Please draw the fairing that covers the hub of a pusher propeller turning at 8,000 rpm. Heights are from the motor's front face. That face is 30 mm across, and the motor widens only from 3 mm behind it; the fixed cowl round the motor, 58 mm across, ends 5 mm behind it. The hub is a bar, 74 × 18 × 14 mm, lying on that face. Two M3 cap screws hold it, 10 mm either side of the shaft, with heads 5.5 mm across that reach 17 mm. The 8 mm shaft also ends at 17 mm and has an M3 thread in its end. The blades hinge in the hub's ends, 30 mm out and 8 mm up, on M3 bolts that stand out as much as 7 mm from the hub's sides. They swing from straight out to folded back along the shaft, leaning 8° inwards, and must not touch the fairing. Crews take it off with one hex key to reach the hub screws. It flies in sun and rain. Keep it light and true. One per aircraft, 30 a year.

The fairing carries only its own spin. At 27 mm radius and 8,000 rpm the rim runs at 23 m/s. Each half of the skirt between the hub's arms weighs about 4 g and pulls outwards with some 50 N, a few MPa at its root, so a thin nylon shell will do. Powder printing makes the shell and its inner core in one piece, which is then painted.

It is 54 mm across and 58 mm long, with a wall that grows from 1.7 mm at the rim to about 2.6 mm beside the core, and starts 2 mm behind the motor's face, which narrows the gap to the cowl to 3 mm. Two slots, 18.4 mm wide, let the hub's arms through. They run on to 36 mm from the open end, where the nose has narrowed to about 19 mm radius, so the folded roots have room.

A central core, 13 mm across, passes between the two screw heads with 0.75 mm on each side. Its 8.2 mm bore slips over the shaft's end and centres the fairing. One M3 screw, sunk down the nose, clamps a 4 mm web onto the shaft.

CAD program (build123d, mm):

```python
"""Spinner. z = 0 is its open end, 2 mm behind the motor's face; SHAFT_END and SPINNER_FROM count from the motor's foot, 60 mm behind that face."""

from build123d import *

WALL = 1.6
MOTOR_SHAFT = 8
SHAFT_END = 77
HUB = (74, 18, 14)
SPINNER_R, SPINNER_FROM, SPINNER_LENGTH = 27, 58, 58
CLEAR = {2: 2.2, 2.2: 2.5, 2.5: 2.8, 2.9: 3.3, 3: 3.4, 4: 4.5, 5: 5.5}
FAR = 300
SIDES = (1, -1)  # left, right
SUB = Mode.SUBTRACT


def block(xs, ys, zs):
    """A box between two limits on each axis."""
    limits = [sorted(pair) for pair in (xs, ys, zs)]
    return Solid.make_box(*(b - a for a, b in limits), Plane([a for a, _ in limits]))


def rod(d, start, way, length):
    """A cylinder, as a boss or a hole, from a point along a direction."""
    return Solid.make_cylinder(d / 2, length, Plane(origin=start, z_dir=way))


SPINNER_SEAT = SHAFT_END - SPINNER_FROM + 4

def cone(wall):
    r, length = SPINNER_R - wall, SPINNER_LENGTH - 2 * wall
    side = Edge.make_bezier((r, 0, -wall), (r - 1, 0, 0.45 * length), (0.45 * r, 0, length), (0, 0, length))
    return Solid.revolve(Face(Wire([side, Edge.make_line((0, 0, length), (0, 0, -wall)), Edge.make_line((0, 0, -wall), (r, 0, -wall))])), 360, Axis.Z)

foot = SHAFT_END - SPINNER_FROM
with BuildPart() as room:
    add(cone(WALL))
    add(rod(13, (0, 0, foot - 2.5), (0, 0, 1), SPINNER_LENGTH), mode=SUB)
with BuildPart() as spinner:
    add(cone(0))
    add(room.part, mode=SUB)
    for side in SIDES:  # slots for the hub and the blades' roots
        add(block((side * 18, side * FAR), (-HUB[1] / 2 - 0.2, HUB[1] / 2 + 0.2), (-1, 36)), mode=SUB)
    add(rod(MOTOR_SHAFT + 0.2, (0, 0, 0), (0, 0, 1), foot), mode=SUB)
    with Locations((0, 0, SPINNER_LENGTH)):
        CounterBoreHole(CLEAR[3] / 2, 3.1, SPINNER_LENGTH - SPINNER_SEAT, SPINNER_LENGTH)

result = spinner.part
```
